One plate carries a meter transformer's 5 A, at times 6 A, from a soldered 1.5 mm copper wire to a screw terminal. The origin is where the axis of an M4 x 0.7 screw meets the contact face. On that face lies a 4 mm2 conductor or an M4 ring lug, pressed by an 8.4 x 7.4 mm clamp. The screw's tip reaches 6 mm below the face with nothing under the clamp, and about 4 mm with a conductor. The wire is soldered 9 mm above the face, beyond the clamp's edge and at most 7.3 mm from the axis. A plastic holder takes the plate from the side. Make 40,000 a year, for repeated retightening indoors.

The current is small: 8.4 x 1.5 mm of brass carries 6 A at 0.5 A/mm2. The thread decides the thickness. In 1.5 mm sheet an M4 thread has only two turns, so I draw a collar 1.5 mm deep below the sheet and tap 3 mm, a little over four turns. That avoids a separate nut or a thicker strip, and the screw still fills the thread with a conductor clamped.

The strip is bent up into an L whose tail stands 5.8 mm from the screw's axis, clear of the clamp. A 1.8 mm hole in the tail takes the wire, which is held before it is soldered. The inner bend radius of 1.3 mm is close to the thickness, so C260 brass bends without cracking.

A progressive die pierces, draws and bends it. Tin plating helps the solder and keeps the contact face clean.

The part in build123d (millimetres):

```python
"""Terminal plate. Bent strip with a drawn and tapped collar for the screw, and a solder hole in its tail."""

from build123d import *

POLE_D = 4
PLATE_W = 8.4
PLATE_T = 1.5
PLATE_R = 1.3
COLLAR_H = 1.5
TAIL_DROP, TAIL_L, TAIL_HOLE, SOLDER_AT = 7.3, 12.3, 1.8, 9
CUT = Mode.SUBTRACT
ON_BASE = (Align.CENTER, Align.CENTER, Align.MIN)


def plate_section(play=0):
    """The L of a terminal plate: the conductor lies on z = 0, and the tail rises beside it."""
    with BuildSketch(Plane.YZ, mode=Mode.PRIVATE) as section:
        for inset, mode in ((-play, Mode.ADD), (PLATE_T + play, CUT)):
            with Locations((inset - TAIL_DROP, inset - PLATE_T)):
                RectangleRounded(2 * TAIL_L, 2 * TAIL_L, PLATE_R + PLATE_T - inset, align=Align.MIN, mode=mode)
        with Locations((PLATE_W / 2, TAIL_L + 2 * play)):
            Rectangle(2 * TAIL_L, 2 * TAIL_L, align=Align.MAX, mode=Mode.INTERSECT)
    return section.sketch


section = plate_section()
with BuildPart() as plate:
    extrude(section, PLATE_W / 2, both=True)
    with Locations((0, 0, -PLATE_T - COLLAR_H)):
        Cylinder((POLE_D + PLATE_T) / 2, COLLAR_H, align=ON_BASE)
    Hole(POLE_D / 2)
    with Locations(Location((0, 0, SOLDER_AT), (90, 0, 0))):
        Hole(TAIL_HOLE / 2)

result = plate.part
```
